- Joins the end of a scissor lift's cross tube to the inner side of an arm, beside the arms' centre pin.
- Datum: the pin's axis, with x down the arm and y across it.
- Arm: a tube 101.6 mm high, centred on the axis, and 50.8 mm wide.
- Cross tube: it ends square against this piece, from x = 35 to 212.8 and y = -50.8 to 76.2.
- A boss of 49.8 mm diameter passes through arm and piece and holds the 40 mm pin still. The next arm hangs on the pin, 62 mm outboard of this arm's middle, with an estimated 34 kN.
- The pin's keeper is fixed with M8 screws at x = -29, y = ±27.
- All joints to arm, tube and boss are welded.
- Quantity: 80 a year.

The pin's load hangs 62 mm outboard and tilts the boss with 34 × 0.062 = 2.1 kN m. The arm alone would hold the boss over 50.8 mm. A plate 15.88 mm thick, with its own hole round the boss, lengthens that to 66.7 mm and joins arm and cross tube at the same time.

It is laser-cut from S355. Round the cross tube it stands 7 to 10 mm proud, which is the ledge for a weld all round. Near the pin it narrows to 84 mm, less than the arm's height, so its edge can be welded onto the arm's side.

The boss hole is 50.2 mm, 0.4 mm over the boss, so the parts go together before welding; the pin's seat is bored later. Two threaded holes take the keeper's screws. The thickness gives an M8 thread ample depth.

CAD program (build123d, mm):

```python
"""Cross tube end. x runs down the inner arm from the centre pin."""

from build123d import *

T16 = 15.88
SIDES = (-1, 1)
ARM_H = 101.6
PIN_D = 40
SLEEVE_D = 50
KEEPER_BITE = 5
KEEPER_W = 28
KEEPER_BOLT = 27
BOX_U = 35
BOX_L = 177.8
BOX_H = 127
BOX_TOP = BOX_H - ARM_H / 2


def cut_circles(holes):
    for x, y, d in holes:
        with Locations((x, y)):
            Circle(d / 2, mode=Mode.SUBTRACT)


def outline(points):
    """A face through corners (x, y), or (x, y, radius) where the corner is round."""
    with BuildSketch() as shape:
        with BuildLine():
            Polyline(*[p[:2] for p in points], close=True)
        make_face()
        for x, y, r in (p for p in points if len(p) == 3):
            fillet(shape.vertices().sort_by_distance((x, y, 0))[0], r)
    return shape.sketch


def plate(shape, t, holes=()):
    """Flat plate about z = 0. shape: an outline, or the sides of a rectangle."""
    with BuildPart() as part:
        with BuildSketch():
            if isinstance(shape, tuple):
                Rectangle(*shape)
            else:
                add(shape)
            cut_circles(holes)
        extrude(amount=t / 2, both=True)
    return part.part


def keeper_holes(pin_d, angle=0):
    """Where a keeper's screws stand round a pin, when it lies on the side that angle points to."""
    return [tuple(Vector(pin_d / 2 - KEEPER_BITE + KEEPER_W / 2, s * KEEPER_BOLT).rotate(Axis.Z, angle))[:2] for s in SIDES]


end, low, high = BOX_U + BOX_L + 8, -ARM_H / 2 - 8, BOX_TOP + 7
shape = outline([(-62, -42, 10), (BOX_U - 10, -42), (BOX_U - 10, low, 6), (end, low, 15), (end, high, 15), (BOX_U - 10, high, 6), (BOX_U - 10, 42), (-62, 42, 10)])

result = plate(shape, T16, [(0, 0, SLEEVE_D + 0.2)] + [(x, y, 8) for x, y in keeper_holes(PIN_D, 180)])
```
